This is the web of one welded I-section post on a lifting column, and it also carries two electrical fittings.

Its flanges stand at x = ±120 mm, with +x toward the work, and are welded on over the full 2,430 mm. Heights count from the web's foot.

A stop button is held by M6 screws at (0, 1123) and (0, 1207); its 6 mm cable enters the post behind it at (0, 1165). A welding socket has a body of 60 by 70 mm that reaches through the web, centred on (−80, 1235), with M6 screws at (−80, 1189) and (−80, 1281). Neither fitting can have nuts behind it.

The carriage's rollers put 8 kN of shear through the post; the flanges take the bending. One per machine, twelve a year.

With no nuts allowed, the web itself must hold the M6 screws. Plate of 10 mm gives them ten turns of thread, and that settles the thickness, because the shear hardly counts. Even beside the socket's opening, 8,000 / (178 × 10) is 4.5 MPa.

The piece is one rectangle of S355, 240 by 2,430 mm, cut by laser with its openings in the same pass. The four M6 threads are tapped after the post is welded.

The socket's opening is 62 by 72 mm, which leaves 1 mm round the body, with corners of 3 mm radius. It ends 9 mm from the flange. A 20 mm hole behind the stop button passes the cable with room to thread it in. The long edges stay plain, as the flanges cover them.

The part in build123d (millimetres):

```python
"""Tail far web."""

from build123d import *

BASE_T = 35
POST_D = 270
POST_TOP = 2465
FLANGE_T = 15
WEB_T = 10
POST_H = POST_TOP - BASE_T
WEB_W = POST_D - 2 * FLANGE_T
BUTTON_Z, BUTTON_PITCH = 1200, 84  # stop button on the far post
LOOP_BOX = (60, 70)
LOOP_BOX_PITCH = 92
SOCKET_AT = (-80, 1270)
UP = (Align.CENTER, Align.CENTER, Align.MIN)


def pair(pitch, x=0, y=0):
    """Two points, one above the other, about (x, y)."""
    return [(x, y - pitch / 2), (x, y + pitch / 2)]


def shifted(points, dx=0, dy=0):
    return [(x + dx, y + dy) for x, y in points]


def rounds(points, d, z0, z1, mode=Mode.ADD):
    with Locations(*[(x, y, z0) for x, y in points]):
        Cylinder(d / 2, z1 - z0, align=UP, mode=mode)


def holes(points, d, z0, z1):
    rounds(points, d, z0, z1, Mode.SUBTRACT)


def outline(corners):
    """A sketch through corners (x, y), or (x, y, radius) where one is rounded."""
    with BuildSketch(mode=Mode.PRIVATE) as sketch:
        Polygon(*[c[:2] for c in corners], align=None)
        for c in corners:
            if len(c) > 2 and c[2]:
                fillet(sketch.vertices().sort_by_distance((c[0], c[1], 0))[0], c[2])
    return sketch.sketch


def oblong(x, y, w, h, r=0):
    return outline([(x - w / 2, y - h / 2, r), (x + w / 2, y - h / 2, r), (x + w / 2, y + h / 2, r), (x - w / 2, y + h / 2, r)])


def raise_(sketch, z0, z1, mode=Mode.ADD):
    extrude(Pos(0, 0, z0) * sketch, z1 - z0, dir=(0, 0, 1), mode=mode)


def window(x, y, w, h, r, z0, z1):
    raise_(oblong(x, y, w, h, r), z0, z1, Mode.SUBTRACT)


def web(*drillings, opening=None):
    """A post's web; each drilling is a diameter and its places (x, height above the floor, which lies BASE_T under the web's foot), and an opening is a place, a width and a height."""
    with BuildPart() as p:
        raise_(oblong(0, POST_H / 2, WEB_W, POST_H), 0, WEB_T)
        for d, points in drillings:
            holes(shifted(points, 0, -BASE_T), d, 0, WEB_T)
        if opening:
            x, z, w, h = opening
            window(x, z - BASE_T, w, h, 3, 0, WEB_T)
    return p.part


result = web((6, pair(BUTTON_PITCH, 0, BUTTON_Z) + pair(LOOP_BOX_PITCH, *SOCKET_AT)), (20, [(0, BUTTON_Z)]), opening=(*SOCKET_AT, LOOP_BOX[0] + 2, LOOP_BOX[1] + 2))
```
